- Closes the top of a torpedo-shaped vehicle's flooded tail between two fins; a second one, turned over, closes the bottom.
- Datum: the aft face of the pressure hull (230 mm diameter), x aft.
- Front seat: 222 mm diameter, x 0 to 15, with M4 threads at x 7, 36° to each side of the middle.
- Fins: 6 mm plates in planes through the axis, 49° to each side of the middle.
- Tunnel mouth: 118 mm diameter, x 101, in the middle.
- Tether can: 148 mm diameter, from x 180 aft.
- Tail cap: meets the part at x 270, where the body has shrunk to 200 mm. One M4 screw holds it here, 86 mm from the axis, and is undone for every new tether.
- Poured foam fills part of the upper one.
- Flow at 6 knots, deck knocks, no depth pressure. 80 a year.

This skin curves in two directions and has an end wall, at 80 a year. Sintered PA12 makes it without a mould; paint finishes it.

The skin is 3.8 mm thick, since both sides are wet. It keeps the hull's 230 mm along most of its length and then curves in to 200 mm at the cap. The edges follow the fins with a gap of 0.3 mm, so the cover lifts straight out with the fins in place. The tunnel opening is 119 mm, 0.5 mm clear all round.

Two 4.5 mm holes fix the front. At the back a 12 mm end wall reaches in to 0.5 mm from the tether can, which backs it against knocks. The cap's screw is undone too often for a thread in nylon, so the wall has a stepped hole for a flanged steel insert 9 mm long. That same screw holds the cover's aft end.

The piece is symmetrical left to right, so it serves top and bottom.

The model, in CadQuery:

```python
"""Tail cover. The upper cover; the lower is the same, turned over.
x counts from the vehicle's nose tip: the aft face of the pressure hull, the brief's datum, is at x 1265.
Clock angles run about the x axis: 0 is +y, 90 is the top (+z)."""

from math import atan2, cos, radians, sin, tan
import cadquery as cq

CLEARANCE = {2: 2.4, 3: 3.4, 4: 4.5, 5: 5.5, 6: 6.6}  # ISO 273 medium holes


def polar(r, angle):
    return r * cos(radians(angle)), r * sin(radians(angle))


HULL_R = 115
HULL_END = 1265
TAIL_END = 1535
SKIN_R = 111.2
SEAM = 0.3
AFT_TUNNEL_X = 1366
MOUTH_R = 59
TAIL_SKIN = [(HULL_END + 1, HULL_R), (1480, HULL_R, 380), (TAIL_END, 100)]
COVER_SCREW_X, COVER_SCREW_CLOCKS = 1272, (54, 126)
FIN_CLOCK = 41
FIN_T = 6
CAN_R = 74
PRINT_GAP = 0.5
CAP_SCREW_R = 86
END_WALL = 12
INSERT_D = 5.6
INSERT_FLANGE_D = 8
INSERT_FLANGE_T = 1

# The skin's half section (x, r), with the bend drawn as a tangent arc
(front_x, front_r), (bend_x, _, bend_r), (end_x, end_r) = TAIL_SKIN
slope = atan2(front_r - end_r, end_x - bend_x)
back = bend_r * tan(slope / 2)
arc_start = (bend_x - back, front_r)
arc_end = (bend_x + back * cos(slope), front_r - back * sin(slope))
wall = HULL_R - SKIN_R

cover = (
    cq.Workplane("XY")
    .moveTo(front_x, front_r)
    .lineTo(*arc_start)
    .tangentArcPoint(arc_end, relative=False)
    .lineTo(end_x, end_r)
    .lineTo(end_x, end_r - wall)
    .lineTo(arc_end[0], arc_end[1] - wall)
    .tangentArcPoint((arc_start[0], arc_start[1] - wall), relative=False)
    .lineTo(front_x, front_r - wall)
    .close()
    .revolve(360, (0, 0, 0), (1, 0, 0))
)

end_wall = (
    cq.Workplane("XY")
    .polyline([
        (TAIL_END - END_WALL, 101),
        (TAIL_END, 98),
        (TAIL_END, CAN_R + PRINT_GAP),
        (TAIL_END - END_WALL, CAN_R + PRINT_GAP),
    ])
    .close()
    .revolve(360, (0, 0, 0), (1, 0, 0))
)
cover = cover.union(end_wall)

# The wedge about the top that stays inset from the middle planes of two fins
inset = FIN_T / 2 + SEAM
apex_z = inset / sin(radians(90 - FIN_CLOCK))
side_y, side_z = polar(250, FIN_CLOCK)
between_fins = (
    cq.Workplane("YZ", origin=(HULL_END - 5, 0, 0))
    .polyline([(0, apex_z), (side_y, apex_z + side_z), (-side_y, apex_z + side_z)])
    .close()
    .extrude(300)
)
cover = cover.intersect(between_fins)

tunnel_mouth = cq.Workplane("XY", origin=(AFT_TUNNEL_X, 0, 60)).circle(MOUTH_R + 0.5).extrude(60)
cover = cover.cut(tunnel_mouth)

cover_screw = cq.Workplane("XY", origin=(COVER_SCREW_X, 0, HULL_R - 5)).circle(CLEARANCE[4] / 2).extrude(6)
for clock in COVER_SCREW_CLOCKS:
    cover = cover.cut(cover_screw.rotate((0, 0, 0), (1, 0, 0), clock - 90))

cover = (
    cover.copyWorkplane(cq.Workplane("YZ", origin=(TAIL_END, 0, 0)))
    .pushPoints([(0, CAP_SCREW_R)])
    .cboreHole(INSERT_D, INSERT_FLANGE_D + PRINT_GAP, INSERT_FLANGE_T, END_WALL + 1)
)

result = cover
```
